Two posts on a planting unit's main beam hold up the upper guide of a sliding seedling platform. Each is welded to the beam's flat top and leans 20 degrees forward. A 6 mm plate for the guide stands on its top end, 366 mm along the axis from the foot, and is welded there. The guide's axis lies 133 mm ahead of the foot, and with jolts the platform puts 0.9 kN down on each. At 323 mm a 30 mm square cross rail joins the two posts, 902 mm apart; a levelling actuator pulls sideways with 1.8 kN on a bracket on this rail, 110 mm ahead of it and 116 mm above it. The unit works over wet mud, and 400 posts a year are wanted.

The post is bent two ways. The platform gives 0.9 x 133 = 120 N m at the foot. The actuator's pull is shared: without help from the cross rail, 900 N x 323 = 291 N m each. Measured square to the leaning posts, its line lies 110 cos 20 - 116 sin 20 = 64 mm ahead of them, so it also twists the pair: 1,800 x 64 / 902 = 128 N fore and aft, or 128 N x 323 = 41 N m.

A square tube is equally strong in both directions and matches the cross rail's 30 mm. With a 2 mm wall and rounded corners its section modulus is about 1,865 mm3, so all three moments together give (120 + 291 + 41) / 1.865 = 242 MPa. That is just over the 235 MPa yield of S235; the welded rail lowers it, but a load test must prove the post.

The foot is sawn at 20 degrees, so that it sits flat on the beam. The top is sawn square at 362 mm and closed with a 4 mm steel cap, 30 mm square with the tube's rounded corners, and welded all round. The guide's plate stands flat on the cap, at 366 mm, and is welded to it along both its sides. On an open end the plate meets only the edges of the front and back walls, 2 mm thick, and rain runs in and stays above the welded foot.

The part in FreeCAD (millimetres):

```python
"""Planter post, drawn upright: z runs up its own axis from the beam's top, and x points forward, square to it."""

import FreeCAD as App
import Part
from FreeCAD import Vector

BEARER = 30
POST_LEAN = 20
POST_L = 366  # to the top of the cap
POST_CAP_T = 4


def rounded_bar(w, h, r, length):
    """Solid bar along z, centred on the axis, with its long edges rounded."""
    bar = Part.makeBox(w, h, length, Vector(-w / 2, -h / 2, 0))
    uprights = [e for e in bar.Edges if e.BoundBox.ZLength > length / 2]
    return bar.makeFillet(r, uprights)


def box_tube(w, h, wall, length):
    """Hollow section along z, w in x and h in y."""
    outer = rounded_bar(w, h, 1.5 * wall, length)
    inner = rounded_bar(w - 2 * wall, h - 2 * wall, 0.5 * wall, length)
    return outer.cut(inner)


def make_planter_post():
    tube = box_tube(BEARER, BEARER, 2, POST_L - POST_CAP_T + 20).translated(Vector(0, 0, -20))
    # the cap has the tube's outline, and is welded on all round
    cap = rounded_bar(BEARER, BEARER, 3, POST_CAP_T).translated(Vector(0, 0, POST_L - POST_CAP_T))
    post = tube.fuse(cap).removeSplitter()

    # the foot is cut to the lean, through the origin
    below = Part.makeBox(100, 100, 50, Vector(-50, -50, -50))
    below = below.rotated(Vector(0, 0, 0), Vector(0, 1, 0), -POST_LEAN)
    return post.cut(below)


result = make_planter_post()
Part.show(result)
```
